- Purpose: swivelling fork or arm of a small free caster under a walker's foot.
- Datum: swivel axis, and z = 0 on a level floor.
- Above: a plain bush, 6.04 mm bore, z = 22.7 to 37.7, with an 8 mm bore over it. Under the bush sits a thrust bearing, 6 x 12 x 4.5 mm.
- Below: two rollers, 14 mm across and 7.2 wide with 0.4 mm bevels, side by side on one 6 mm pin at z = 8.5. They have to trail when the caster is pushed.
- Well round it: radius 14.6 mm at z = 9, 13.2 at 13.3, 11.5 at 15.2, 9.2 at 16.4, and 6.4 above 17.
- Load: 1260 N, from a floor tilted by up to 25 degrees. Only rollers may touch.
- It must stay in when the foot lifts.
- 480 a year, on dusty floors.

A fork would put two cheeks outside the rollers, where the well has no room. One 3 mm blade between them does the job.

A trail of 4 mm makes the caster follow and leaves the rollers about 0.5 mm to the well. On a level floor, 1260 N x 4 mm bends the 6 mm stem to 240 MPa. If the full load comes tilted by 25 degrees, the stem sees up to 580 MPa at the bush's mouth. Quenched and tempered 42CrMo4 bears that; mild steel would bend.

The stem is turned from bar, with a 12 mm crown for the thrust bearing. Then the blade is milled and the pin's seat reamed to 5.98 mm for a press fit.

The blade's nose is cut back at 45 degrees. Uncut, its front corner would reach 1.3 mm below a floor tilted by 25 degrees.

An M4 thread in the top takes a screw whose head keeps the stem in its bush.

CAD program (build123d, mm):

```python
"""Caster stem."""

import math
from build123d import *

UP = (0, 0, 1)
DOWN = (0, 0, -1)
LEFT = (0, 1, 0)
SIDES = (1, -1)
CUT = Mode.SUBTRACT
PITCH = {1.6: 0.35, 2: 0.4, 2.5: 0.45, 3: 0.5, 4: 0.7, 5: 0.8, 6: 1}
CASTER_GAP = 1.5
ROLLER_R = 7
TRAIL = 4
BLADE = 3
ROLLER_Z = ROLLER_R + CASTER_GAP
BLADE_Z, NOSE, CROWN_Z, CROWN_TOP = 4.2, (7.7, 14), 16.2, 18.2
STEM_D = 6
THRUST_D = 12
THRUST_T = 4.5
CASTER_BUSH_LENGTH = 15
CASTER_POST_Z = CROWN_TOP + THRUST_T
STEM_TOP = CASTER_POST_Z + CASTER_BUSH_LENGTH + 0.2
PIN_SEAT = 5.98


def block(x0, x1, y0, y1, z0, z1, mode=Mode.ADD):
    with Locations(((x0 + x1) / 2, (y0 + y1) / 2, (z0 + z1) / 2)):
        Box(abs(x1 - x0), abs(y1 - y0), abs(z1 - z0), mode=mode)


def boss(d, start, way, length, mode=Mode.ADD):
    with Locations(Plane(start, z_dir=way)):
        Cylinder(d / 2, length, align=(Align.CENTER, Align.CENTER, Align.MIN), mode=mode)


def tapped(size, start, way, depth):
    """A blind thread with three pitches of drilled hole behind it."""
    boss(size, start, way, depth, CUT)
    boss(size - PITCH[size], start, way, depth + 3 * PITCH[size], CUT)


def slab(sketch, z0, z1, mode=Mode.ADD, plane=Plane.XY):
    extrude(plane.offset(z0) * sketch, z1 - z0, dir=plane.z_dir, mode=mode)


def turned(profile, mode=Mode.ADD, at=(0, 0)):
    revolve(Pos(*at) * (Plane.XZ * outline(profile)), Axis((*at, 0), UP), mode=mode)


def outline(points, radius=0, inside=()):
    """inside: the corners that a 10 mm cutter has to reach."""
    if sum(a[0] * b[1] - a[1] * b[0] for a, b in zip(points, points[1:] + points[:1])) < 0:
        points = points[::-1]
    with BuildSketch() as sketch:
        Polygon(*points, align=None)
        for corner in inside:
            fillet(sketch.vertices().sort_by_distance((*corner, 0))[0], 6)
        if radius:
            fillet([v for v in sketch.vertices() if any(math.dist((v.X, v.Y), p) < 0.001 for p in points)], radius)
    return sketch.sketch


STEM_R, STEM_THREAD = STEM_D / 2 - 0.01, 7.2
CASTER_STEM = [(0, BLADE_Z), (6.5, BLADE_Z), (8.5, BLADE_Z + 2), (8.5, 10.5), (THRUST_D / 2, 15.5), (THRUST_D / 2, CROWN_TOP), (STEM_R + 0.3, CROWN_TOP), (STEM_R, CROWN_TOP + 0.3),
               (STEM_R, STEM_TOP - 0.3), (STEM_R - 0.3, STEM_TOP), (0, STEM_TOP)]

x, z = NOSE
with BuildPart() as stem:
    turned(CASTER_STEM)
    for side in SIDES:
        block(-9, 9, side * BLADE / 2, side * 9, 0, CROWN_Z, CUT)
    slab(outline([(x - z, 0), (x + z, 0), NOSE]), -BLADE, BLADE, CUT, Plane.XZ)  # the nose is cut back at 45 degrees
    boss(PIN_SEAT, (-TRAIL, -BLADE, ROLLER_Z), LEFT, 2 * BLADE, CUT)
    tapped(4, (0, 0, STEM_TOP), DOWN, STEM_THREAD)

result = stem.part
```
